Turning motion becomes a 31 N push here, in either direction, at up to 8.2 mN m and 2,640 rpm. Taking the front face of a 3 x 7 x 3 mm ball bearing as zero and forward as positive, a 4.5 mm long nut with an M3 x 0.5 thread travels with its centre from 6.2 to 27.2 mm, and a 2 mm plain seat in the plastic case steadies the far end between 31.7 and 33 mm. At each side of the bearing's inner ring sits a 3 x 4.5 mm elastic washer, 0.8 mm thick, to be held at 0.75 mm. Behind them a gear 2.9 mm long with a 2 mm bore is driven on. The nut is guided by the case, so there is little side load. The line uses 30,000 a year.

The part is a long thread with one collar, much like a bolt, and 30,000 a year pays for heading dies. It is cold formed from 23MnB4 wire in three blows and the thread is rolled. Only the two seats and the shoulder between them are ground.

The M3 x 0.5 thread runs past both ends of the nut's travel. Its lead angle of 3.4 degrees keeps the nut from driving the screw backward. A 4.4 mm collar, 0.75 mm thick, backs the front washer; the gear's hub backs the rear one. The bearing seat is 4.5 mm long, which is the 3 mm ring and two 0.75 mm gaps, so pressing the gear to its shoulder sets the squeeze on both washers.

The bearing seat is 2.992 mm, a sliding fit, because the ring must float between the washers. The gear seat is 2.02 mm for a press fit. The far journal is 1.85 mm, loose in its seat so that it doesn't fight the bearing's alignment.

The model, in FreeCAD:

```python
"""Lead screw. Its front tip is at z = 0 and +Z points rearward, so the bearing's front face lies at z = 33.4. The x stations count rearward too, with that face at 37.2."""

import FreeCAD as App
import Part
from FreeCAD import Vector

thread_d, pitch = 3, 0.5
tip_x, tip_d, tip_l, tip_play = 3.8, 2, 2.4, 0.15
thread_end = 34.5
collar_d, collar_l = 4.4, 0.75
bearing_x = 37.2
bearing_bore = 3
bearing_w = 3
buffer_gap = 0.75
seat_d = 2
press = 0.02
bearing_slip = 0.008
output_w = 1.5
gear_plate_t = 1
cup_h = 4
motor_x = 47
collar_x = bearing_x - buffer_gap - collar_l
hub_x = bearing_x + bearing_w + buffer_gap
gear_plate_x = motor_x - gear_plate_t
cup_x = gear_plate_x - cup_h
output_x = cup_x + 0.35


def turned(*profile):
    """A solid of revolution about Z through (diameter, z) points."""
    points = [Vector(d / 2, 0, z) for d, z in profile]
    face = Part.Face(Part.makePolygon(points + points[:1]))
    return face.revolve(Vector(0, 0, 0), Vector(0, 0, 1), 360)


def screw_outline():
    """The lead screw as (diameter, z) from its tip: journal, thread, run-out, collar, seat of bearing and buffers, gear seat."""
    d, blank, end = tip_d - tip_play, thread_d - 0.65 * pitch, output_x + output_w
    seat, bearing_seat = seat_d + press, bearing_bore - bearing_slip
    stations = [(0, tip_x), (d - 0.4, tip_x), (d, tip_x + 0.2), (d, tip_x + tip_l), (thread_d, tip_x + tip_l + 0.6), (thread_d, thread_end), (blank, thread_end + 0.2),
                (blank, collar_x), (collar_d, collar_x), (collar_d, collar_x + collar_l), (bearing_seat, collar_x + collar_l), (bearing_seat, hub_x - 0.3),
                (bearing_bore - 0.3, hub_x), (seat, hub_x), (seat, end - 0.3), (seat - 0.3, end), (0, end)]
    return [(d, x - tip_x) for d, x in stations]


def make_lead_screw():
    return turned(*screw_outline())


result = make_lead_screw()
Part.show(result)
```
